Tool arm of a toy rover, with a dummy elbow, wrist and tool plate. 50,000 a year.

Datum: the shoulder pin's axis, 57 mm above the floor.
- Pin 2 mm across, in a fork 7.8 mm wide. The fork swings 31° each way on an upright axis 12.3 mm behind the pin.
- On that axis a flat foot presses down on the arm. At its lowest, 0.5 mm above the datum, the arm points 14° up. When it rises 10 mm, the arm must sink by its own weight until the tool is within 5 mm of the floor. Swinging the raised arm must not change its height.
- Stops in the fork: a roof that starts 3.9 behind and 6.1 above the pin and rises rearward at 36°; a floor 3.4 below, from 6.9 behind. Round the swing axis both are open, to clear the arm's end: a bore 13.8 mm across at the roof, and a hole 7.4 mm across and 3.6 mm deep in the floor.
- A child may pull the tool with 67 N, forward or sideways, without breaking it.

A sideways pull decides the material. On a rod 6.8 mm thick, 67 N at 64 mm from its root would make 67 × 64 / 30.9 = 139 MPa if the arm stayed straight. Solid TPU of 60 Shore D bends aside instead and springs back, so the whole arm is one moulding in it.

Behind the pin a tail ends in a 3.6 mm ball, 12.3 mm back, right on the swing axis. With the arm up, the foot therefore meets the same point at every swing angle; when the arm is lowered, the ball moves nearly 4 mm ahead of the axis. The long front outweighs the tail, so the arm sinks when the foot rises. At 37° down the tool's lower edge is about 1 mm off the floor.

The tail's root is a haunch, 10.4 mm long and 6.8 mm wide. It lies flat on the roof at 40° down and on the floor at 19.5° up, so the thin tail isn't the stop.

The root is 7.4 mm wide with a 2.3 mm bore. The mould splits on the upright middle plane and opens along the bore, and the plate's low rim strips off.

The model, in CadQuery:

```python
"""Arm."""

from math import cos, radians, sin, tan
import cadquery as cq

DRAFT, FINE_DRAFT = 1, 0.6
PLAY = 0.3
SHOULDER_OUT = 12.3
ROOT_R, ROOT_W, ARM_R = 4.5, 7.4, 3.4
ELBOW_X, ELBOW_R, ELBOW_W = -23.3, 5.3, 8.4
WRIST_X, WRIST_L, WRIST_H, WRIST_W, WRIST_RECESS, DIAL_X = -47, 16.5, 12, 8.4, 2.2, -56.5
PLATE_X, PLATE_T, PLATE_W, PLATE_H, PLATE_FOLD = -68.5, 3.3, 21, 25, 15
PLATE_RIM, PLATE_RECESS, PLATE_BOSS_D = 1.7, 0.8, 8.2
SHOULDER_PIN_D = 2
TAIL_T, TAIL_R, TAIL_RISE = 3.4, 1.8, 8
HAUNCH_L, HAUNCH_W = 10.4, 6.8  # the tail's broad root, which reaches over both of the arm's stops in the fork
# Along and across the tail, as two convex outlines that overlap
HAUNCH = [(0, -2.7), (3.6, -2.7), (HAUNCH_L, -1.3), (HAUNCH_L, 0.5), (0, 2.7)]
HAUNCH_HEEL = [(0, -4.2), (4.5, -3.9), (8, -1.24), (0, -1.24)]


def polar(r, angle):
    return (r * cos(radians(angle)), r * sin(radians(angle)))


def lean(length, angle):
    return length * tan(radians(angle))


def outline(points, corner=0):
    """A polygon, anticlockwise, with rounded corners."""
    shape = cq.Sketch().polygon([*points, points[0]])
    return shape.vertices().fillet(corner) if corner else shape


def oblong(x0, x1, y0, y1, corner=0):
    return outline([(x0, y0), (x1, y0), (x1, y1), (x0, y1)], corner)


def both_ways(profile, half, taper=FINE_DRAFT, edge=0):
    """A profile raised to each side of the XZ plane, with draft and rounded outer edges."""
    body = profile.extrude(half, taper=taper)
    if edge:
        body = body.faces("<Y").edges().fillet(edge)
    return body.mirror("XZ", union=True)


def turned(profile, plane):
    """A solid of revolution about a plane's normal, from corners (r, height) or (r, height, radius)."""
    section = outline([p[:2] for p in profile])
    for r, h, radius in (p for p in profile if len(p) > 2):
        section = section.reset().vertices(cq.selectors.NearestToPointSelector((r, h, 0))).fillet(radius)
    body = cq.Workplane("XZ").placeSketch(section).revolve(360, (0, 0, 0), (0, 1, 0))
    return cq.Workplane(obj=body.val().moved(plane.location))


def out(y, x=0):
    """A plane that faces out of the arm's side."""
    return cq.Plane((x, -y, 0), (1, 0, 0), (0, -1, 0))


def folded(x, thickness):
    """A layer of the tool plate from the side: a shallow V that opens forward, with its back at x."""
    tip = lean(PLATE_H, PLATE_FOLD)
    return outline([(x, 0), (x - tip, PLATE_H), (x - tip - thickness, PLATE_H), (x - thickness, 0), (x - tip - thickness, -PLATE_H),
                    (x - tip, -PLATE_H)])


def shield(inset=0):
    return cq.Workplane("YZ").ellipse(PLATE_W / 2 - inset, PLATE_H / 2 - inset).extrude(2 * PLATE_X)


PLATE_FLOOR_X = PLATE_X - PLATE_T + PLATE_RECESS
PLATE_BOSS_X = PLATE_FLOOR_X - 1.8


def make_arm():
    """Root, rod, dummy elbow, wrist block and tool plate in one; the shoulder is the y axis."""
    along, end = cq.Plane((0, 0, 0), (0, -1, 0), (-1, 0, 0)), WRIST_X - WRIST_L
    floor = WRIST_W / 2 - WRIST_RECESS
    side = cq.Workplane("XZ")

    arm = both_ways(cq.Workplane("XZ").circle(ROOT_R), ROOT_W / 2, DRAFT, 0.4)
    # Forced against a stop, the semi-rigid rod bends aside and springs back
    arm = arm.union(turned([(0, 2), (ARM_R - 0.5, 2), (ARM_R, 4), (ARM_R, 1 - WRIST_X), (0, 1 - WRIST_X)], along))
    arm = arm.union(both_ways(cq.Workplane("XZ").center(ELBOW_X, 0).circle(ELBOW_R), ELBOW_W / 2, DRAFT, 0.6))

    crown = WRIST_H / 2 + 0.6
    wrist = both_ways(
        cq.Workplane("XZ").placeSketch(oblong(end, WRIST_X, -WRIST_H / 2, WRIST_H / 2 + 1.2, 0.8)), WRIST_W / 2, DRAFT, 0.4
    ).intersect(
        cq.Workplane("YZ", origin=(end - 1, 0, 0))
        .placeSketch(outline([(-6, -8), (6, -8), (6, crown - 3.2), (2.4, crown - 0.2), (0, crown), (-2.4, crown - 0.2),
                              (-6, crown - 3.2)], 1.5))
        .extrude(WRIST_L + 2)
    )
    collar = turned(
        [(0, -end - 0.5), (5.4, -end - 0.5), (5.4, 2.9 - end, 0.5), (4.2, 3 - end), (4.2, 1.2 - PLATE_X), (0, 1.2 - PLATE_X)], along
    ).intersect(cq.Workplane("XY").box(-4 * PLATE_X, WRIST_W - 1.8, 18))
    arm = arm.union(wrist).union(collar)

    tip = lean(PLATE_H, PLATE_FOLD)
    wedge = [(PLATE_X, 0), (PLATE_X - tip, PLATE_H), (PLATE_X - tip - PLATE_T, PLATE_H), (PLATE_X - tip - PLATE_T, -PLATE_H),
             (PLATE_X - tip, -PLATE_H)]
    plate = both_ways(cq.Workplane("XZ").polyline(wedge).close(), PLATE_W / 2 + 1, DRAFT).intersect(shield())
    # a small tab at each tip
    tabs = (
        cq.Workplane("XZ").placeSketch(folded(PLATE_X - 0.3, PLATE_T)).extrude(1.6, both=True)
        .intersect(
            cq.Workplane("YZ")
            .pushPoints([(0, -PLATE_H / 2 + 0.25), (0, PLATE_H / 2 - 0.25)])
            .rect(4, 1.5)
            .extrude(2 * PLATE_X)
        )
    )
    front = cq.Workplane("XZ").placeSketch(folded(PLATE_X - PLATE_T, 10)).extrude(PLATE_W, both=True)
    recess = cq.Workplane("XZ").placeSketch(folded(PLATE_FLOOR_X, 5)).extrude(PLATE_W, both=True).intersect(shield(PLATE_RIM))
    boss = (
        cq.Workplane(cq.Plane((PLATE_FLOOR_X + 0.2, 0, 0), (0, -1, 0), (-1, 0, 0)))
        .circle(PLATE_BOSS_D / 2)
        .extrude(PLATE_FLOOR_X + 0.2 - PLATE_BOSS_X, taper=DRAFT)
        .faces("<X").edges().fillet(0.25)
    )
    arm = arm.union(plate).union(tabs).cut(front).cut(recess).union(boss)

    # Both sides of the elbow and of the wrist
    socket = turned([(0, 0.5), (0, -0.7), (1.9, -0.8, 0.6), (2, -2.1), (3.2, -2.1), (3.4, 0.5)], out(ELBOW_W / 2, ELBOW_X))
    arm = arm.cut(socket.mirror("XZ", union=True))
    pocket = (
        side.workplane(offset=floor)
        .placeSketch(oblong(end + 1.4, WRIST_X - 1.6, -4.6, 3.8, 0.5))
        .extrude(WRIST_RECESS + 1)
    )
    arm = arm.cut(pocket.mirror("XZ", union=True))

    details = turned([(0, -0.2), (3.6, -0.2), (3.5, 1.2), (2, 1.2), (1.9, 0.5), (1.4, 0.5), (1.2, 1.2, 0.5), (0, 1.3)],
                     out(floor, DIAL_X))
    details = details.union(
        cq.Workplane(out(floor + 1.1, DIAL_X)).polarArray(2.75, 0, 360, 8).circle(1.1 / 2).extrude(0.5, taper=10)
    )
    for x0, x1, z0, z1 in ((-51.8, -49.8, -3.6, -1.8), (-51.3, -50.2, -1.9, 1.2), (-51.8, -49.8, 1.1, 2.8)):
        details = details.union(
            cq.Workplane(out(floor - 0.2)).placeSketch(oblong(x0, x1, z0, z1)).extrude(1.3 if z1 - z0 < 2 else 0.9)
        )
    details = details.union(
        cq.Workplane(out(floor - 0.2))
        .placeSketch(oblong(PLATE_X - 1, end + 2.8, -2.9, -0.5, 1))
        .extrude(WRIST_RECESS + 0.5, taper=DRAFT)
        .faces("<Y").edges().fillet(0.8)
    )
    arm = arm.union(details.mirror("XZ", union=True))

    # The tail that the foot presses on
    ux, uz = polar(1, TAIL_RISE)
    tail = cq.Plane((0, 0, 0), (ux, 0, uz), (0, -1, 0))
    arm = arm.union(
        cq.Workplane(tail)
        .polyline([(0, -2.3), (SHOULDER_OUT, -1.1), (SHOULDER_OUT, 0.4), (0, 1.8)]).close()
        .extrude(TAIL_T / 2, both=True)
    )
    x, z = polar(SHOULDER_OUT, TAIL_RISE)
    arm = arm.union(cq.Workplane("XY", origin=(x, 0, z)).sphere(TAIL_R))  # a ball end, so that swinging the arm doesn't lift it
    # At the ends of the travel the haunch lies flat on the roof or on the floor in the fork
    haunch = both_ways(cq.Workplane(tail).polyline(HAUNCH).close(), HAUNCH_W / 2)
    heel = both_ways(cq.Workplane(tail).polyline(HAUNCH_HEEL).close(), HAUNCH_W / 2)
    arm = arm.union(haunch.union(heel))
    return arm.cut(cq.Workplane("XZ").circle((SHOULDER_PIN_D + PLAY) / 2).extrude(ROOT_W, both=True))


result = make_arm()
```
